- Blunt lever of one-handed bypass shears. It holds green stems up to 15 mm while a blade slides across its face. Sap and rain; 50,000 a year.
- Datum: pivot axis; sliding face z = 0; jaw +y, handle +x.
- Pivot bolt: 6.2 mm square, corners 1.2 mm, reaching 4.3 mm into this lever. It must not turn here. Washer and nut bear 5.5 mm from the sliding face.
- Blade: point 64 mm from the pivot, 61° stroke; it must end up covered. When open, the blade lever's shoulder stops against this lever's back at about (−10, 7).
- Spring: bore 8.9 mm, outside 11.1 mm, 31 N, seat at (12.5, −27.3). The blade lever's flat stop meets this lever there on the shut centre line, 1.5° from y.
- Latch: 0.8 mm strip, arms 4.5 mm apart, arriving from behind at (4.5, −40.8) and pulling toward −x with 20 N.
- Grip scales: 87 × 12.8 mm, centred on x = 14, back from y = −50.5; 4 mm rivets 13, 41.5 and 70 mm behind their front.
- Hand: 300 N, 116 mm behind the pivot.

The lever needs a jaw, a post, a catch and a handle core in one strong piece, so I drop forge it in stainless 420, mill it, broach it and harden it to 52 HRC.

- The jaw's edge is hollow, with radii of 24 and 40 mm, to keep the stem in. Its flank is ground at 60°. The back thins from 5.5 mm to about 2.6 mm at the tip.
- A 23 mm land surrounds the pivot. Behind it the face is sunk 0.7 mm, so less has to be ground.
- The 6.3 mm square hole locks the bolt.
- The neck grows to both sides of the sliding plane, which centres the handle on it.
- The spring post is milled flat at the centre line as the closing stop. Two pips centre the end coil.
- The catch is 3.4 mm thick, to pass between the latch arms. Its 2 mm notch leans 16°, so the pull draws the latch deeper.
- A 2.5 mm tang carries the scales.

CAD program (FreeCAD, mm):

```python
"""Hook half."""

import FreeCAD as App
import Part
from FreeCAD import Vector
from math import atan2, cos, pi, radians, sin, sqrt, tan

SPREAD, STROKE = 32, 61  # angle of each open handle from the centre line; closing angle
PLATE, DRAFT = 5.5, 6
LAND_D, FIELD_Y, RELIEF = 23, -7, 0.7  # bearing land round the pivot, and the sunk field behind it
SHOULDER_SLOPE, SHOULDER_CORNER, SHOULDER_FOOT = 28, 4, 6  # where the neck grows to both sides of the parting
HOOK_SHOULDER = (7, -13)
NECK = [
    [(-2, -17.5, 1), (3, -18, 1), (8, -18.3, 1), (11.5, -18.6, 1), (13.5, -19.4, 1), (14.2, -20.8, 1.5),
     (13.6, -22.2, 2.6), (13, -24, 3.6), (13, -27.3, 3.6), (13.3, -30.5, 2.2), (13, -33.3, 1), (11, -37, 1),
     (8.6, -43.5, 1.2)],
    [(7.7, -54, 1.5)],
    [(20.3, -54, 1.8), (20, -47, 2.2), (20.6, -40.5, 3), (22.9, -33, 3.2), (24.2, -26, 3.2), (22.7, -19.5, 2.8),
     (18.4, -13.5, 2.1), (12.4, -7, 1.5), (9.3, -3, 0.8)]]
HOOK = [
    [(7.8, 2.5, 0.3), (6.3, 6.8, 0.3), (3.2, 12, 0.3), (0.3, 16.9, 0.3), (-1.9, 24, 0.3), (-1.7, 33, 0.3),
     (1, 42.6, 0.3), (5.3, 50.3, 0.3)],
    [(14.4, 59.3, 0.3), (14.7, 62.3, 0.3)],
    [(11.6, 63.5, 0.5), (1.3, 56.3, 1.5), (-7, 45.5, 2.5), (-11.3, 36, 3), (-13.2, 25, 3), (-12.5, 16, 2.5),
     (-10.5, 9, 1.5), (-9.7, 0.5, 1), (-9.5, -6, 1.5), (-7, -13, 1.5)]]
HOOK_TAPER_Y, HOOK_TAPER = 15, 3.5  # the back of the hook thins toward its tip
COUNTER_EDGE, FLANK = ((6, 8), 52, (24, -50), (40, -62)), 60
POST_Y, POST_D, ROOT_D, POST_TIP, SEAT_X, SEAT_D = -27.3, 6.4, 7.4, -1.4, 12.5, 10.4
SHUT_STOP = STROKE / 2 - SPREAD  # on the centre line of the shut shears
PIP_R, PIP_X, PIP_Z = 1.5, 11.4, 2.9
GRIP_X, BOLSTER_Y, BOLSTER_GAP, BOLSTER_DRAFT = 14, -50.5, 0.4, 4
GRIP_L, GRIP_END_W, GRIP_MID_W, GRIP_CORNER = 87, 11.7, 12.8, 5
TANG = 2.5
RIVET_FIRST = 13
RIVET_PITCH = 28.5
BARREL_D = 4
RIVET_HOLE = BARREL_D + 0.2
RIVET_YS = [-RIVET_FIRST - k * RIVET_PITCH for k in range(3)]
KEY = 6.2
KEY_CORNER = 1.2
KEY_PLAY = 0.1
CATCH = [(15, -32), (10.7, -36.7), (0.4, -36.7), (0.4, -44.2), (5.3, -44.2), (4.2, -40), (15, -40)]
CATCH_RADII, CATCH_T = [0.5, 5, 2.5, 2.8, 0.6, 0.5, 0.5], 3.4
NOTCH_AT, NOTCH_SLANT, NOTCH_W, NOTCH_L = (4.5, -40.8), 16, 2, 5.5  # the milled, undercut face of the catch
NOTCH = App.Placement(Vector(*NOTCH_AT, 0), App.Rotation(Vector(0, 0, 1), NOTCH_SLANT))

ORIGIN, UP = Vector(0, 0, 0), Vector(0, 0, 1)


def forged(runs):
    """The body above the parting: drafted walls that round over into a flat top."""
    ring = [p for run in runs for p in run]
    rim = [Vector(x, y, 0) for x, y, _ in ring]
    ways = [(b - a).normalize() for a, b in zip(rim, rim[1:] + rim[:1])]
    inward = [UP.cross(a + b) * (1 / (1 + a.dot(b))) for a, b in zip(ways[-1:] + ways, ways)]
    sections = []
    for rise, share in (0, 0), (0.35, 0.06), (0.65, 0.23), (0.86, 0.5), (0.96, 0.76), (1, 1):
        z = rise * PLATE
        points = [p + n * (z * tan(radians(DRAFT)) + share * r[2]) + Vector(0, 0, z)
                  for p, n, r in zip(rim, inward, ring)]
        points.append(points[0])
        edges = []
        for run in runs:
            spline = Part.BSplineCurve()
            spline.interpolate(points[:len(run) + 1])
            edges.append(spline.toShape())
            points = points[len(run):]
        sections.append(Part.Wire(edges))
    return Part.makeLoft(sections, True, False, False, 8)


def rounded(corners, radii, z=0, inset=0):
    """A counterclockwise polygon with rounded corners, all of it moved inward by the inset."""
    points = [Vector(x, y, z) for x, y in corners]
    ways = [(b - a).normalize() for a, b in zip(points, points[1:] + points[:1])]
    arcs = []
    for point, radius, a, b in zip(points, radii, ways[-1:] + ways, ways):
        inward = UP.cross(a + b) * (1 / (1 + a.dot(b)))
        side = 1 if a.cross(b).z > 0 else -1  # -1 in a hollow corner
        radius -= side * inset
        corner = point + inward * inset
        reach = radius * a.cross(b).Length / (1 + a.dot(b))
        middle = corner + inward * (side * radius * (1 - 1 / inward.Length))
        arcs.append((radius, corner - a * reach, middle, corner + b * reach))
    edges = []
    for (radius, start, middle, end), following in zip(arcs, arcs[1:] + arcs[:1]):
        if radius > 0:
            edges.append(Part.Arc(start, middle, end).toShape())
        edges.append(Part.LineSegment(end, following[1]).toShape())
    return Part.Wire(edges)


def web(outline, thickness, edge=0):
    """A flat part of a forging, drafted both ways from the parting."""
    rise = thickness / 2
    flat = Part.makeLoft([outline(0, 0), outline(rise, rise * tan(radians(DRAFT)))], True, True)
    if edge:
        top = max(flat.Faces, key=lambda f: f.CenterOfMass.z)
        flat = flat.makeFillet(edge, top.Edges)
    return flat.fuse(flat.mirror(ORIGIN, UP))


def catch_outline(z, inset):
    return rounded(CATCH, CATCH_RADII, z, inset)


def grip_outline(z, inset, front=1):
    end, mid = GRIP_END_W / 2, GRIP_MID_W / 2
    bow = Part.Circle(Vector(end, -GRIP_L, 0), Vector(mid, -GRIP_L / 2, 0), Vector(end, front, 0))
    x, y, radius = bow.Center.x, bow.Center.y, bow.Radius
    corner_y = -GRIP_L + GRIP_CORNER
    corner_x = x + sqrt((radius - GRIP_CORNER) ** 2 - (corner_y - y) ** 2)
    low, high = atan2(corner_y - y, corner_x - x), atan2(front - y, end - x)

    def on_bow(angle):
        return Vector(x + (radius - inset) * cos(angle), y + (radius - inset) * sin(angle), z)

    r, half_way = GRIP_CORNER - inset, (low - pi / 2) / 2
    right = [
        Vector(corner_x, corner_y - r, z),
        Vector(corner_x + r * cos(half_way), corner_y + r * sin(half_way), z),
        on_bow(low),
        on_bow((low + high) / 2),
        on_bow(high),
    ]
    left = [Vector(-p.x, p.y, p.z) for p in reversed(right)]
    curves = [
        Part.Arc(*right[:3]),
        Part.Arc(*right[2:]),
        Part.LineSegment(right[-1], left[0]),
        Part.Arc(*left[:3]),
        Part.Arc(*left[2:]),
        Part.LineSegment(left[-1], right[0]),
    ]
    return Part.Wire([c.toShape() for c in curves])


def field(shoulder):
    """Where the other half moves: the room under the sliding face, and the sunk field up to the sloping shoulder."""
    x, y = shoulder
    deep = PLATE + 1
    square = [(x, y - 40), (x + 40, y - 40), (x + 40, y), (x, y)]
    radii = [SHOULDER_CORNER] * 4
    neck = Part.makeLoft(
        [rounded(square, radii, RELIEF),
         rounded(square, radii, RELIEF - deep, deep * tan(radians(SHOULDER_SLOPE)))],
        True, True)
    room = Part.makeBox(60, 90, deep, Vector(-30, -20, RELIEF - deep)).cut(neck)
    foot = App.BoundBox(x - 1, y - 6.5, 0, x + 20, y + 1, 1)
    room = room.makeFillet(SHOULDER_FOOT, [e for e in room.Edges if foot.isInside(e.CenterOfMass)])
    land = Part.makeBox(60, 80, RELIEF, Vector(-30, FIELD_Y, 0))
    land = land.fuse(Part.makeCylinder(LAND_D / 2, RELIEF)).removeSplitter()
    return room.cut(land)


def bolster_step():
    """What lies behind the neck: a drafted step, with a radius where it meets the tang."""
    foot, lean = BOLSTER_Y + BOLSTER_GAP, PLATE * tan(radians(BOLSTER_DRAFT))
    profile = [(BOLSTER_Y, -1), (BOLSTER_Y, TANG / 2), (foot, TANG / 2), (foot + lean, TANG / 2 + PLATE),
               (BOLSTER_Y - 5, TANG / 2 + PLATE), (BOLSTER_Y - 5, -1), (BOLSTER_Y, -1)]
    step = Part.Face(Part.makePolygon([Vector(0, y, z) for y, z in profile])).extrude(Vector(2 * GRIP_X, 0, 0))
    corner = Vector(GRIP_X, foot, TANG / 2)
    edge = min(step.Edges, key=lambda e: (e.CenterOfMass - corner).Length)
    return step.makeFillet(BOLSTER_GAP, [edge])


def lever(jaw, shoulder):
    """A jaw with what both forgings share: pivot plate, neck, tang and spring post."""
    profile = rounded(
        [(POST_TIP, 0), (SEAT_X + 6, 0), (SEAT_X + 6, SEAT_D / 2), (SEAT_X + 0.1, SEAT_D / 2),
         (SEAT_X - 0.3, ROOT_D / 2), (POST_TIP, POST_D / 2)],
        [0, 0, 0, 0, 0, POST_D / 2 - 0.2])
    post = Part.Face(profile).revolve(ORIGIN, Vector(1, 0, 0), 360).translated(Vector(0, POST_Y, 0))
    half = forged(NECK + jaw).cut(bolster_step())
    half = half.fuse(half.mirror(ORIGIN, UP)).removeSplitter()
    half = half.cut(field(shoulder))
    half = half.fuse(web(grip_outline, TANG).translated(Vector(GRIP_X, BOLSTER_Y, 0)))
    half = half.fuse(post)
    for z in (PIP_Z, -PIP_Z):
        half = half.fuse(Part.makeSphere(PIP_R, Vector(PIP_X, POST_Y, z)))
    return half


def hook_forging():
    slope = tan(radians(HOOK_TAPER))
    profile = [(-10, 10 * slope), (60, -60 * slope), (60, 10 * slope), (-10, 10 * slope)]
    above = Part.Face(Part.makePolygon([Vector(-30, HOOK_TAPER_Y + y, PLATE + z) for y, z in profile]))
    above = above.extrude(Vector(60, 0, 0))
    return lever(HOOK, HOOK_SHOULDER).cut(above).fuse(web(catch_outline, CATCH_T, edge=0.25))


def ground_edge(start, heading, heel, belly):
    """From the heel to past the tip, with the metal on its left."""
    point = Vector(*start, 0)
    arcs = []
    for radius, turn in (heel, belly):
        centre = point + Vector(cos(radians(heading)), sin(radians(heading)), 0) * radius
        arcs.append((centre, turn))
        heading += turn
        point = centre - Vector(cos(radians(heading)), sin(radians(heading)), 0) * radius
    return arcs


def bevel(edge, angle):
    """The wedge that the wheel takes off."""
    slope, high = tan(radians(angle)), PLATE + 1
    (x, y), heading = edge[0], radians(edge[1])
    profile = [(3, -3 * slope), (3, high), (-high / slope, high), (3, -3 * slope)]
    section = Part.Face(Part.makePolygon(
        [Vector(x + out * cos(heading), y + out * sin(heading), z) for out, z in profile]))
    wedges = []
    for centre, turn in ground_edge(*edge):
        wedges.append(section.revolve(centre, Vector(0, 0, -1), -turn))
        section = section.rotated(centre, UP, turn)
    return wedges[0].fuse(wedges[1])


stop = Part.makeBox(POST_D, POST_D, POST_D, Vector(-POST_D, POST_Y - POST_D / 2, -POST_D / 2))
stop = stop.rotated(ORIGIN, UP, SHUT_STOP)

r = NOTCH_W / 2
slot = [
    Part.LineSegment(Vector(-r, 0, -CATCH_T), Vector(-r, -NOTCH_L, -CATCH_T)),
    Part.Arc(Vector(-r, -NOTCH_L, -CATCH_T), Vector(0, -NOTCH_L - r, -CATCH_T), Vector(r, -NOTCH_L, -CATCH_T)),
    Part.LineSegment(Vector(r, -NOTCH_L, -CATCH_T), Vector(r, 0, -CATCH_T)),
    Part.Arc(Vector(r, 0, -CATCH_T), Vector(0, r, -CATCH_T), Vector(-r, 0, -CATCH_T)),
]
notch = Part.Face(Part.Wire([c.toShape() for c in slot])).extrude(Vector(0, 0, 2 * CATCH_T))
notch.Placement = NOTCH

side = KEY + KEY_PLAY
key = Part.makeBox(side, side, PLATE, Vector(-side / 2, -side / 2, 0))
key = key.makeFillet(KEY_CORNER, [e for e in key.Edges if e.BoundBox.ZLength > PLATE / 2])

rivets = [
    Part.makeCylinder(RIVET_HOLE / 2, 2 * PLATE, Vector(GRIP_X, BOLSTER_Y + y, -PLATE))
    for y in RIVET_YS
]

result = hook_forging()
for tool in [bevel(COUNTER_EDGE, FLANK), stop, notch, key] + rivets:
    result = result.cut(tool)
result = result.removeSplitter()
Part.show(result)
```
